Pitch control of a 4.2 kg unmanned aeroplane comes from one hinged surface behind its tailplane. From the middle of the hinge axis, the tailplane leaves it a cut-out 480 mm wide whose front wall stands 0.8 mm ahead of the axis; the tail's symmetrical section is there about 10 mm thick in the middle and 8 mm at the ends, and runs out 38 to 33 mm behind the axis. Four bought hinge points lie at ±70 and ±200 mm, each with a 5 mm wide, 3 mm knuckle on the axis and a barbed leg 2.5 mm thick reaching 16 mm aft. A bought horn, 45 mm to the right, bears underneath on an area 18 mm wide, from 4 to 24 mm aft, and is screwed through 4 mm of material to a like plate on top, whose two 4.5 mm bosses, 11 mm apart and 14 mm aft of the axis, pass through that material. It swings ±20° against up to 7 N of air load, and 100 a year are wanted.

A light surface is easy on the servo, and 7 N spread over 478 mm asks little strength, so it is moulded in bead foam in one piece, parted along the chord. The trailing edge is 3.2 mm thick; a sharp one would not fill with beads.

One millimetre is left free at each end of the cut-out. The nose stands 0.8 mm behind the axis and is bevelled by 20° above and below, which gives it room to swing both ways.

Each hinge knuckle has a notch, and its leg a 2.6 mm hole drilled after moulding and filled with glue. Four hinges keep the thin foam straight between them.

At the horn, recesses above and below leave exactly 4 mm of foam. Two 4.7 mm holes let the top plate's bosses reach through to the horn, so the screws tighten on plastic and cannot crush the foam.

The part in FreeCAD (millimetres):

```python
"""Elevator, in the aircraft's axes: X to the left, Y aft, Z up. The middle of the hinge axis is at (0, 1112, 233)."""

import FreeCAD as App
import Part
from FreeCAD import Vector
import math

SIDES = (1, -1)  # left, right
PLAY = 0.1  # glue line round what sits in foam
FOIL = [(0, 0), (0.003, 1), (0.16, 1.27), (0.6, 1.02)]  # poles, in chords and in heights above the chord
TRAILING_EDGE = 3.2  # a blunt edge fills with foam
TAIL_Z, ELEVATOR_Y, ELEVATOR_HALF = 233, 1112, 240
TAIL_ROWS = [(0, 1000, 1150, TAIL_Z, 16), (100, 1007, 1149, TAIL_Z, 15), (200, 1026, 1147, TAIL_Z, 12.5), (255, 1050, 1144, TAIL_Z, 9.5), (275, 1085, 1138, TAIL_Z, 7)]
HINGE_GAP, HINGE_BEVEL, END_GAP = 0.8, 20, 1
HINGE, HINGE_HOLE = (5, 16, 2.5, 3), 2.6  # barbed hinge point: knuckle's width, each leg's length and diameter, knuckle's diameter
HORN_ROOT = (18, 4, 24, 2)  # wide, from y, to y, thick
HORN_GRIP, HORN_SCREW_X, HORN_BOSS = 4, 5.5, 4.5  # foam between the horn and its backing plate
FRAME = Vector(-45, ELEVATOR_Y, TAIL_Z)  # the horn's place on the hinge line
STATIONS = (-155, -25, 115, 245)  # hinges, from the horn


def tan(angle):
    return math.tan(math.radians(angle))


FAR = 150


def block(xs, ys, zs):
    """A box between pairs of limits."""
    (x0, x1), (y0, y1), (z0, z1) = sorted(xs), sorted(ys), sorted(zs)
    return Part.makeBox(x1 - x0, y1 - y0, z1 - z0, Vector(x0, y0, z0))


def about(middle, size):
    return middle - size / 2, middle + size / 2


def pin(d, start, end):
    """A cylinder between two points."""
    run = Vector(*end) - Vector(*start)
    return Part.makeCylinder(d / 2, run.Length, Vector(*start), run)


def side_prism(outline, xs):
    """A prism across the aircraft, from an outline in y and z."""
    points = [Vector(xs[0], y, z) for y, z in outline]
    return Part.Face(Part.makePolygon(points + points[:1])).extrude(Vector(xs[1] - xs[0], 0, 0))


def faired(rows, count):
    """Rows at even steps, on curves that pass through the given ones and never overshoot them."""
    steps = [math.dist(a[:4], b[:4]) for a, b in zip(rows, rows[1:])]
    rates = [[(v - u) / h for u, v in zip(a, b)] for a, b, h in zip(rows, rows[1:], steps)]
    slopes = [rates[0], *([2 * p * q / (p + q) if p * q > 0 else 0 for p, q in zip(a, b)] for a, b in zip(rates, rates[1:])), rates[-1]]
    out = []
    for i in range(count):
        s, k = i * sum(steps) / (count - 1), 0
        while k < len(steps) - 1 and s > steps[k]:
            s, k = s - steps[k], k + 1
        t, h = s / steps[k], steps[k]
        out.append([(1 + 2 * t) * (1 - t) ** 2 * a + t * (1 - t) ** 2 * h * p + t * t * (3 - 2 * t) * b + t * t * (t - 1) * h * q
                    for a, b, p, q in zip(rows[k], rows[k + 1], slopes[k], slopes[k + 1])])
    return out


def foil_side(x, front, rear, z, height):
    """One surface of an aerofoil; height is negative below the chord."""
    curve = Part.BezierCurve()
    curve.setPoles([*[Vector(x, front + (rear - front) * u, z + height * v) for u, v in FOIL],
                    Vector(x, rear, z + math.copysign(TRAILING_EDGE / 2, height))])
    return curve.toShape()


def foil(x, front, rear, z, thickness):
    above, below = foil_side(x, front, rear, z, thickness / 2), foil_side(x, front, rear, z, -thickness / 2)
    edge = Part.makeLine(Vector(x, rear, z + TRAILING_EDGE / 2), Vector(x, rear, z - TRAILING_EDGE / 2))
    return Part.Wire([above, below, edge])


HORN_SCREWS = [(side * HORN_SCREW_X, (HORN_ROOT[1] + HORN_ROOT[2]) / 2) for side in SIDES]


def hinge_seats(stations):
    """Notches for the knuckles."""
    width, _, _, knuckle = HINGE
    return [block(about(x, width + 2 * PLAY), about(0, 2 * (knuckle + PLAY)), (-20, 20)) for x in stations]


def hinge_holes(stations):
    """Holes for the hinges' legs, behind the hinge line."""
    _, leg, _, knuckle = HINGE
    return [pin(HINGE_HOLE, (x, knuckle, 0), (x, leg + 0.5, 0)) for x in stations]


def horn_seat(way):
    """For the horn (-1) or for its backing plate (1)."""
    return block(about(0, HORN_ROOT[0] + 2 * PLAY), (-1, HORN_ROOT[2] + PLAY), (way * HORN_GRIP / 2, way * 20))


def behind_hinge(xs):
    """The room of a control surface, with its bevelled nose."""
    nose, back = TRAILING_EDGE / 2, HINGE_GAP + 25 * tan(HINGE_BEVEL)
    return side_prism([(HINGE_GAP, -nose), (back, -nose - 25), (FAR, -nose - 25), (FAR, nose + 25), (back, nose + 25), (HINGE_GAP, nose)], xs)


def moving_seats():
    bosses = [pin(HORN_BOSS + 2 * PLAY, (x, y, -20), (x, y, HORN_GRIP)) for x, y in HORN_SCREWS]
    return [*hinge_seats(STATIONS), horn_seat(-1), *bosses]


def tail_rows():
    return faired([*[(-x, *rest) for x, *rest in TAIL_ROWS[:0:-1]], *TAIL_ROWS], 21)


def tail_body():
    return Part.makeLoft([foil(*row) for row in tail_rows()], True, False, False, 8)


def elevator_skin():
    room = behind_hinge(about(0, 2 * (ELEVATOR_HALF - END_GAP))).translated(Vector(0, ELEVATOR_Y, TAIL_Z))
    return tail_body().common(room).cut(horn_seat(1).translated(FRAME))


skin = elevator_skin()

result = skin.cut([hollow.translated(FRAME) for hollow in (*moving_seats(), *hinge_holes(STATIONS))])
Part.show(result)
```
